Each push rod of a small six-legged robot rides on a steel ball and is held there by a magnet, so that it pulls off without damage. This part joins the rod, the magnet and the ball. Measure along the rod from the ball's centre.
- The ball is 8 mm across, and the rod swings up to 60° from the ball's own axis.
- Below the ball is a shallow dish: 3.8 mm under the ball's centre in the middle, 3.2 mm at its rim, 6.5 mm out.
- The magnet is 5 mm across and 4 mm long, with 0.15 mm edges. It starts at 4.15 mm and must not touch the ball.
- The rod is a 5 mm tube that starts at 8.15 mm and is glued in.
- Push is about 2 N in use; allow 4 N.
- It must run smoothly by hand, dry.
- Make 600 a year.

The ball must run on plastic, with the magnet as close behind as it can be. So the cup, of 4.05 mm radius, is a ring from 1.8 to 3.3 mm off the axis, and the magnet looks through the hole in the middle. The ball's radius is 0.05 mm smaller, so it bears on the ring's inner edge and settles 0.06 mm toward the magnet. The magnet's edge rests on a 45 degree cone, which leaves a gap of 0.09 mm to the ball without a flat ledge that would need support.

The cup starts 2.4 mm above the ball's centre. It never wraps the ball, so it pulls straight off, and at 60 degrees of swing its rim still clears the dish.

A 5.3 mm bore takes magnet and tube with room for glue, since our printed bores come out a little small. The tube sits 5.35 mm deep. Outside, the sleeve tapers from 8 to 7.3 mm, which leaves about 1 mm of wall. It is PLA, printed upright with the cup on top in 0.1 mm layers.

The part in FreeCAD (millimetres):

```python
"""Sleeve."""

import FreeCAD as App
import Part
from FreeCAD import Vector

BALL_D = 8
SLEEVE_D, SLEEVE_TOP_D, SLEEVE_FROM, SLEEVE_TO = 8, 7.3, 2.4, 13.5
CUP_PLAY = 0.05
MAGNET_D = 5
MAGNET_EDGE = 0.15
MAGNET_FROM = 4.15
TUBE_D = 5
GLUE_PLAY = 0.3


def make_sleeve():
    bore = (TUBE_D + GLUE_PLAY) / 2
    seat = MAGNET_FROM + MAGNET_EDGE - MAGNET_D / 2  # the magnet's edge rests on a 45 degree cone
    points = [
        (SLEEVE_FROM - seat, SLEEVE_FROM),
        (SLEEVE_D / 2 - 0.3, SLEEVE_FROM),
        (SLEEVE_D / 2, SLEEVE_FROM + 0.3),
        (SLEEVE_TOP_D / 2, SLEEVE_TO - 0.4),
        (SLEEVE_TOP_D / 2 - 0.25, SLEEVE_TO),
        (bore + 0.3, SLEEVE_TO),
        (bore, SLEEVE_TO - 0.3),
        (bore, seat + bore),
    ]
    profile = Part.makePolygon([Vector(x, 0, z) for x, z in points + points[:1]])
    sleeve = Part.Face(profile).revolve(Vector(0, 0, 0), Vector(0, 0, 1), 360)
    return sleeve.cut(Part.makeSphere(BALL_D / 2 + CUP_PLAY))


result = make_sleeve()
Part.show(result)
```
